This cap finishes the rear of a drone's slide-in battery and continues the fuselage's shape. People push the pack home with a palm on it, say 50 N, and it sees rain and knocks.

Take the fuselage's tail face on the pack's axis as datum, x aft, z up:

- Tail outline: ±37 wide, from z -25.7 to 26.8, a rounded rectangle.
- Pack end: 58.6 wide and 42 high, at x 4 at mid-height and leaning to x 3.65 at top and bottom. The cap stays on it for good. Its middle is open up to |z| 19.7, 21 wide at mid-height and 18.6 at top and bottom, and hollow behind, with room for the button's body and for stops under the tabs.
- Two finger tabs on the pack, above and below: 16 wide, x 0.6 to 6.4, |z| 19.4 to 27. Fingers squeeze them about 2 toward the axis to unlatch; they must not be bent beyond |z| 17.2.
- Power button: 12 mm body on the axis, its flange seated at x 9.5.

Make 2,000 a year.

A visible, rounded shell that takes palm pushes suits moulded PC-ABS, painted to match the fuselage. The wall is 1.5, the rear face 2, and the bevelled edge round it about 1.4.

The outside starts 0.4 behind the tail face, follows its outline and rounds off by x 9.5. Its top sits slightly lower, to bare the upper tab. Two notches, 17.2 wide at their rear end, leave at least 0.6 beside each tab and 0.8 behind it.

Inside, every rib is 1 thick at its tip and about 1.1 at its root, with 0.5 fillets there. On a face of 1.5, like the rest of the wall, the roots would be 71 to 75% of it and sink the paint: 60% is the most it bears. So the last two outlines of the cap's inside lie 0.5 further forward, at x 6.5 and 7.5. That makes the face 2 thick, and the roots are at most 56% of it. Two ribs, 28 high, bear on the pack's end. As that end leans, they touch over the middle 8 mm or so: 50 N over 2 x 8 x 1 mm is 3 MPa, so the push bypasses the glue. Two cheeks reach over the pack's sides with a gap of 0.1 to 0.3 and are bonded there. Two short ribs end at |z| 17.2 and stop the tabs before they are overbent.

The button sits in a 12.1 hole. The mould opens along x, and the notches lean 3.5° where its halves shut.

The model, in CadQuery:

```python
"""Battery cap."""

import math
import cadquery as cq

BOTH = (1, -1)
DRAFT = 1  # on moulded walls; bosses and bores take half
SHUT_OFF = 3.5  # on edges beside which a mould's cavity shuts on its core
GLUE_GAP = 0.1  # on moulded holes that take a bonded part
TAIL_X = 99
HULL = [(-116, 7, 6, 3, 2.2, 2), (-114, 12, 11, 5.5, 2.3, 2), (-110.5, 17.5, 20, 9.5, 2.6, 2), (-106.5, 22, 28, 14, 3, 2), (-102, 25, 32, 18, 3.3, 2.1),
        (-94, 29, 35.5, 25, 3.8, 2.2), (-85, 32.5, 37, 29.5, 4.4, 2.2), (-73, 36, 38.5, 35.5, 5, 2.2), (-61, 38, 41.5, 40, 5, 2.2), (-50, 39, 43.4, 41, 5, 2.2),
        (-17, 40, 43.4, 41, 5, 2.2), (2, 40, 43.4, 40, 5, 2.2), (18, 40, 43.4, 38, 5, 2.2), (35, 40, 43.4, 34.5, 5, 2.2), (52, 39, 43.4, 30.5, 5, 2.3),
        (70, 38, 42.5, 24.5, 5, 2.4), (85, 37.5, 39.5, 19, 5, 2.6), (TAIL_X, 37, 39, 13.5, 5, 2.8)]
PACK_Z = -13.3
PACK_HALF_WIDTH = 28
PACK_REAR = 4
LAND = 1.3
LAND_HALF_WIDTH = PACK_HALF_WIDTH + LAND
LAP_GAP = 0.1
LATCH_STOP_Z = 17.2
LATCH_WIDTH = 16
TAB_END = 6.4
CAP_DEPTH, CAP_WALL, CAP_FACE, POWER_BUTTON_D = 9.5, 1.5, 2, 12
CAP_RIB, CAP_RIB_FILLET = 1, 0.5  # against sink, ribs this thick need a face of 2


def arch(half, high, fullness):
    """Half a hull section, leaning in from its base for draft. Fullness 2 is an ellipse, 5 nearly square."""
    k = (2 ** (-1 / fullness) - 0.5) / 0.375
    lean = min(0.03 * abs(high), 0.2 * half)
    points = [(half, 0), (0, high), (-half, 0)]
    tangents = [(-3 * k * lean, 3 * k * high), (-3 * k * (half - lean), 0), (-3 * k * lean, -3 * k * high)]
    return cq.Edge.makeSpline([cq.Vector(*p) for p in points], [cq.Vector(*t) for t in tangents], parameters=[0, 1, 2], scale=False)


def cap_body(inset):
    """Continues the hull's tail section and rounds it off; its top drops to bare the upper finger tab."""
    _, width, low, high, n_low, n_up = HULL[-1]
    forward = inset and CAP_FACE - CAP_WALL  # the face is thicker than the sides
    rows = [(0.4 - inset, 0, 1.5), (4, 0.3, 3), (7 - forward, 1.2, 3), (CAP_DEPTH - inset - forward, 4 - inset, 3)]
    sections = []
    for x, less, drop in rows:
        less += inset
        arches = [arch(width - less, high - less - drop, n_up), arch(width - less, less - low, n_low)]
        plane = cq.Plane.named("YZ", (x, 0, -PACK_Z))
        sections.append(cq.Wire.assembleEdges(arches).moved(plane.location))
    return cq.Workplane(obj=cq.Solid.makeLoft(sections, True))


def rib(y, z, width, height, tip_x):
    """A rib centred on (y, z) that has this width and height at its tip, and widens toward the cap's face."""
    length = CAP_DEPTH - tip_x
    g = length * math.tan(math.radians(DRAFT / 2))
    tip = cq.Sketch().rect(width, height).vertices().fillet(0.4)
    root = cq.Sketch().rect(width + 2 * g, height + 2 * g).vertices().fillet(0.4 + g)
    return (
        cq.Workplane("YZ", origin=(tip_x, y, z))
        .placeSketch(tip, root.moved(cq.Location(cq.Vector(0, 0, length))))
        .loft(ruled=True)
    )


def cap_notches():
    """Openings above and below for the finger tabs, wider toward the cap's open side."""
    half = LATCH_WIDTH / 2 + 0.6
    stop = LATCH_STOP_Z + 0.3
    x0, x1 = TAB_END + 0.8, -2
    g = (x0 - x1) * math.tan(math.radians(SHUT_OFF))
    between = (
        cq.Workplane("XZ")
        .polyline([(x0, -stop), (x0, stop), (x1, stop - g), (x1, g - stop)])
        .close()
        .extrude(half + 2, both=True)
    )
    return (
        cq.Workplane("XY")
        .polyline([(x0, -half), (x0, half), (x1, half + g), (x1, -half - g)])
        .close()
        .extrude(60, both=True)
        .cut(between)
    )


room = cap_body(CAP_WALL)
cheek = LAND_HALF_WIDTH + LAP_GAP
for s in BOTH:
    room = room.cut(rib(s * (14 + CAP_RIB / 2), 0, CAP_RIB, 28, PACK_REAR - 0.05))  # they bear on the pack's end
for s in BOTH:
    room = room.cut(rib(s * (cheek + CAP_RIB / 2), 3, CAP_RIB, 20, 0.8))  # cheeks, bonded over the pack's sides
for s in BOTH:
    room = room.cut(rib(0, s * (LATCH_STOP_Z - CAP_RIB / 2), 15, CAP_RIB, 1))  # stops under the finger tabs
roots = [edge for root in room.faces(">X").val().innerWires() for edge in root.Edges()]
room = room.newObject(roots).fillet(CAP_RIB_FILLET)

power_button = cq.Workplane("YZ", origin=(7, 0, 0)).circle((POWER_BUTTON_D + GLUE_GAP) / 2).extrude(4)
cap = cap_body(0).cut(room).cut(cap_notches()).cut(power_button)

result = cap
```
